- Cross-frame of a drone's fuselage that passes the landing legs' load into the skin. 150 a year.
- Datum: centreline and thrust line; y sideways, z up.
- Skin: its inside is about 131 mm wide here, with the floor at z -62.
- Leg block: a tongue 36 mm wide, from z -52 to -44, enters from behind on the centreline.
- Battery tray: 82 mm wide, underside at z -29. The battery on it is 76 mm wide, reaches z 48 and must lift out upward.
- Supply leads: one passage each side at y ±52, z 0, 9 x 22 mm clear inside a 1.5 mm rubber lining.
- Hatch rim: leaves room up to z 46.
- Load: 2.3 kN upward from the tongue in the hardest landing, shared by both sides.
- Dry interior, with vibration.

The landing load decides the material. Each side passes 1,150 N, and at the end of the tongue's slot only 21 mm of depth is left, above and below it together. At 4 mm thick that is 13.7 MPa of mean shear, too much for birch plywood at about 9 MPa but little for 6061-T6. The frame is flat, so it is laser-cut, then tumbled.

The cradle is open at the top, 82.3 mm wide from z -29 up, so tray and battery drop in. The two horns beside it end at z 45.4, under the hatch rim. The slot for the tongue is 36.3 x 8.3 mm, which leaves a glue line all round. Its corners and those of the cradle have 2 mm radius reliefs: the mating pieces seat fully, and no sharp notch lies in the load path.

The lead passages are 12 x 25 mm to take their lining.

CAD program (FreeCAD, mm):

```python
"""Front gear frame, drawn flat with its front face on z = 0: x is the brief's y, y is its z, and z runs aft."""

import math
import FreeCAD as App
import Part
from FreeCAD import Vector

BOND = 0.15
GLUED = 2 * BOND
HULL = [
    (30, 24, -24, 24, 2, 2, 0), (45, 31, -31, 31, 2, 2, 1), (65, 38, -38, 42, 2.1, 2.1, 3), (100, 48, -47, 58, 2.3, 2.2, 4),
    (140, 56, -54, 70, 2.5, 2.3, 4), (185, 62, -59, 78, 2.7, 2.3, 4), (240, 67, -63, 83, 2.9, 2.3, 4), (305, 70, -66, 86, 3, 2.3, 4),
    (375, 71, -69, 87, 3, 2.3, 4), (455, 70, -70, 85, 3, 2.3, 4), (545, 66, -69, 79, 3, 2.3, 4), (645, 57, -65, 68, 2.8, 2.3, 4),
    (750, 47, -59, 55, 2.6, 2.2, 4), (860, 38, -53, 41, 2.4, 2.2, 4), (970, 31, -47, 30, 2.3, 2.2, 4), (1080, 27, -42, 27, 2.3, 2.3, 4),
    (1190, 25, -38, 28, 2.3, 2.5, 4), (1296, 23, -35, 28, 2.3, 2.6, 4),
]
SHELL = 1.2
LINER = SHELL + BOND
HATCH = ((80, 29), (320, 66))  # ends of the sill line
GEAR_X = (242, 280)
PLY = 4
TRAY_Z, TRAY_HALF = -29, 41
LOOM_Y, LOOM_SLOT = 52, (9, 22)
GROMMET_WALL, RELIEF_R = 1.5, 2  # in the gear frames' loom slots, and at their inside corners
LEG_TOP = -52
GEAR_T = 8
GEAR_TONGUE = 18


def oval_side(row, side=1):
    """Half a rounded section, from keel to spine."""
    x, half, z0, z1, below, above, draft = row
    mid, lean, steps, points = (z0 + z1) / 2, math.tan(math.radians(draft)), 16, []
    for k in range(steps + 1):
        c, s = math.sin(k * math.pi / steps), -math.cos(k * math.pi / steps)
        n = above if s > 0 else below
        r = (abs(c) ** n + abs(s) ** n) ** (-1 / n)
        points.append(Vector(side * half * r * c, mid + ((z1 - z0) / 2 - lean * half * r * c) * r * s, x))
    pace = half * math.pi / steps
    curve = Part.BSplineCurve()
    curve.interpolate(
        Points=points,
        Parameters=[float(k) for k in range(steps + 1)],
        InitialTangent=Vector(side, lean, 0) * pace,
        FinalTangent=Vector(-side, lean, 0) * pace,
    )
    return curve.toShape()


def inset_rows(rows, inset):
    out = []
    for k, row in enumerate(rows):
        a, b = rows[max(k - 1, 0)], rows[min(k + 1, len(rows) - 1)]
        wall = [inset * math.hypot(1, (b[i] - a[i]) / (b[0] - a[0])) for i in (1, 2, 3)]
        out.append((row[0], row[1] - wall[0], row[2] + wall[1], row[3] - wall[2], *row[4:]))
    return out


def oval_body(rows):
    wires = [Part.Wire([oval_side(row, 1), oval_side(row, -1)]) for row in rows]
    return Part.makeLoft(wires, True, False, False, 8)


def hull_section(x, inset):
    """The hull's section as a face on z = 0."""
    wire = oval_body(inset_rows(HULL, inset)).slice(Vector(0, 0, 1), x)[0]
    return Part.Face(wire.translated(Vector(0, 0, -x)))


def sill(line, x):
    (x0, z0), (x1, z1) = line
    return z0 + (z1 - z0) * (x - x0) / (x1 - x0)


def opening(y, z, width, height):
    """A rectangular opening through the plate, centred on y, z."""
    return Part.makeBox(width, height, PLY, Vector(y - width / 2, z - height / 2, 0))


def slot(y, z, length, width):
    """An upright slot through the plate, centred on y, z."""
    r, h = width / 2, (length - width) / 2
    a, b = Vector(y + r, z - h, 0), Vector(y + r, z + h, 0)
    c, d = Vector(y - r, z + h, 0), Vector(y - r, z - h, 0)
    wire = Part.Wire([
        Part.LineSegment(a, b).toShape(),
        Part.Arc(b, Vector(y, z + h + r, 0), c).toShape(),
        Part.LineSegment(c, d).toShape(),
        Part.Arc(d, Vector(y, z - h - r, 0), a).toShape(),
    ])
    return Part.Face(wire).extrude(Vector(0, 0, PLY))


x = GEAR_X[0] - PLY
top = sill(HATCH, x) - 8
plate = hull_section(x, LINER).extrude(Vector(0, 0, PLY))

openings = [
    opening(0, top + 50, 200, 100),
    opening(0, TRAY_Z + 60, 2 * TRAY_HALF + GLUED, 120),  # cradles for the packs
    opening(0, LEG_TOP + GEAR_T / 2, 2 * GEAR_TONGUE + GLUED, GEAR_T + GLUED),
]

# loom slot and corner reliefs of one side, then of the other
lining = 2 * GROMMET_WALL
one_side = [slot(-LOOM_Y, 0, LOOM_SLOT[1] + lining, LOOM_SLOT[0] + lining)]
reliefs = [(-(TRAY_HALF - RELIEF_R / 2), TRAY_Z + RELIEF_R / 2)]
for way in (-1, 1):
    reliefs.append((-(GEAR_TONGUE - RELIEF_R / 2), LEG_TOP + GEAR_T / 2 + way * (GEAR_T - RELIEF_R) / 2))
for y, z in reliefs:
    one_side.append(Part.makeCylinder(RELIEF_R, PLY, Vector(y, z, 0)))
openings += one_side
openings += [tool.mirror(Vector(0, 0, 0), Vector(1, 0, 0)) for tool in one_side]

result = plate.cut(openings).removeSplitter()
Part.show(result)
```
